A rail slides in through the rear wall of a housing, and something soft has to catch it at the end of its stroke. The energy is 24 J at worst, and the housing shouldn't see much more than 5 kN.

The rail is 15 wide and 12.5 high and always runs through the spot, without touching. Taking the middle of its top as datum, a steel striker 24 wide reaches from 4.5 above to 15.5 below. It has a slot 15.1 wide and 1 deep down its middle. The housing gives a flat seat facing the striker, and the stroke ends with 25 mm between the two. Around the spot is a recess 30 wide and 19 deep with its roof 8.5 above the datum; it is open below. The seat lies 2 deeper, at the bottom of a pocket 24.1 wide with its roof 4.5 above the datum, also open below. The pad is glued into this pocket. The machine works in a dry hall at 10 to 40 °C. We build 150 modules a year.

The rail occupies the middle, so the pad is a channel that straddles it: 24 wide like the striker, 19 high, with walls and roof 4 mm thick. That leaves 0.5 mm to the rail on both sides and on top. The pocket centres the pad to within 0.05 mm, and the glue keeps it there.

Its length is the 25 mm between seat and striker. The walls are struck first, and the roof joins in after 1 mm because of the striker's slot. Polyurethane of 90 Shore A should give about 9 mm at 5 kN. Half of force times travel is 22.5 J, a little short of 24 J, so a crash test has to settle the hardness.

Slender walls would fold outwards under such a squeeze. The recess stands only 3 mm away on each side and catches them. The last 4 mm of the pad stick out of it at first, but the squeeze pushes them in.

The section is the same all along, so the pad is just cut by water jet from 25 mm polyurethane sheet and needs no mould.

The part in OpenSCAD (millimetres):

```openscad
// Stop pad. A channel that straddles the rail; its origin is on the top edge of its seated end.

$fn = 96;

AXIS_Z = 51;
BASE_H = 50;
RAIL_GAP = 0.5;
RAIL_W = 15;
STOP_W = 24;
STOP_H = 20;
PAD_L = 25;
PAD_H = STOP_H - AXIS_Z + BASE_H;
PAD_WALL = (STOP_W - RAIL_W) / 2 - RAIL_GAP;

module pad() {
    translate([-PAD_L, 0, 0])
        rotate([90, 0, 90])
            linear_extrude(height = PAD_L)
                difference() {
                    translate([-STOP_W / 2, -PAD_H])
                        square([STOP_W, PAD_H]);
                    translate([-STOP_W / 2 + PAD_WALL, -PAD_WALL - PAD_H])
                        square([STOP_W - 2 * PAD_WALL, PAD_H]);
                }
}

pad();
```
